A single-board computer has to sit partly beyond the rear edge of a robot's metal deck, and this part carries it. From the computer's rear left hole, measured (forward, right) in mm:

- Computer holes, M2.5: (0, 0), (49, 0), (0, 58), (49, 58). The board reaches from -3.5 to 52.5 forward and from -3.5 to 81.5 right. It stands on 3 mm spacers, with solder tails 1.8 mm long beneath.
- Deck: its rear edge is at 22.5 forward. It has M3 holes at (56.5, -2), (56.5, 56) and (29.5, 86.5), and 6 mm openings under the computer's two front holes for screw heads. One of the screws that hold the deck itself is at (34.5, -6.5); its head, 5.6 mm across and 2.4 mm high, stands on the deck.

The boards weigh about 0.1 kg. The tails must never touch the deck, even if a spacer is lost. Volume is 2,000 a year, and the outline may still change.

The part has to insulate as well as carry, so it's a plate of acrylic, 2.5 mm thick. Laser cutting needs no tool and follows a changed outline at once.

The plate is 62 x 89 mm, a little larger than the board, so it covers the deck under every solder tail. On the spacers the tails clear it by 1.2 mm. The rear 28 mm overhangs the deck; with only 0.1 kg of boards, the bending there is slight.

The three deck screws sit in round ears of 10 mm diameter, outside the computer's outline, so their heads miss the board. Holes are 3.4 mm for M3 and 2.9 mm for M2.5. The computer's screws come up from below, the front two with their heads in the deck's openings. The left short edge has a notch 2 mm deep, which clears the head of the deck's own screw by 0.7 mm. Without it the plate would overlap that head by 1.3 mm, so a changed outline must keep it.

The model, in CadQuery:

```python
"""Board tray. X points forward, Y to the left, and Z up from the deck's top face; the computer's rear left hole is at (-153.5, 54)."""

import cadquery as cq

M3_CLEAR = 3.4
M25_MEDIUM = 2.9
PI_CORNER = (-157, 57.5)
PI_HOLES = [(3.5 + x, 3.5 + y) for x in (0, 58) for y in (0, 49)]  # Raspberry Pi pattern, 58 x 49
TRAY_OUTLINE = [(-159, -30), (-97, -30), (-97, 59), (-112, 59), (-114, 57), (-129, 57), (-131, 59), (-159, 59)]
TRAY_T, TRAY_EAR_D = 2.5, 10
TRAY_SCREWS = [(-97, 56), (-97, -2), (-124, -32.5)]  # in ears outside the computer's outline, clear of its solder tails

# The computer's pattern is turned -90 degrees about its corner
STACK_POSTS = [(PI_CORNER[0] + y, PI_CORNER[1] - x) for x, y in PI_HOLES]

ears = cq.Workplane("XY").pushPoints(TRAY_SCREWS).circle(TRAY_EAR_D / 2).extrude(TRAY_T)

tray = (
    cq.Workplane("XY")
    .polyline(TRAY_OUTLINE)
    .close()
    .extrude(TRAY_T)
    # outer corners, except the one under the front left ear
    .edges("|Z and (<X or <Y)")
    .fillet(1.5)
    # notch in the left edge
    .edges("|Z")
    .edges(cq.selectors.BoxSelector((-132, 56, -1), (-111, 60, TRAY_T + 1)))
    .fillet(1)
    .union(ears)
    .faces(">Z")
    .workplane(origin=(0, 0, 0))
    .pushPoints(STACK_POSTS)
    .hole(M25_MEDIUM)
    .faces(">Z")
    .workplane(origin=(0, 0, 0))
    .pushPoints(TRAY_SCREWS)
    .hole(M3_CLEAR)
)

result = tray
```
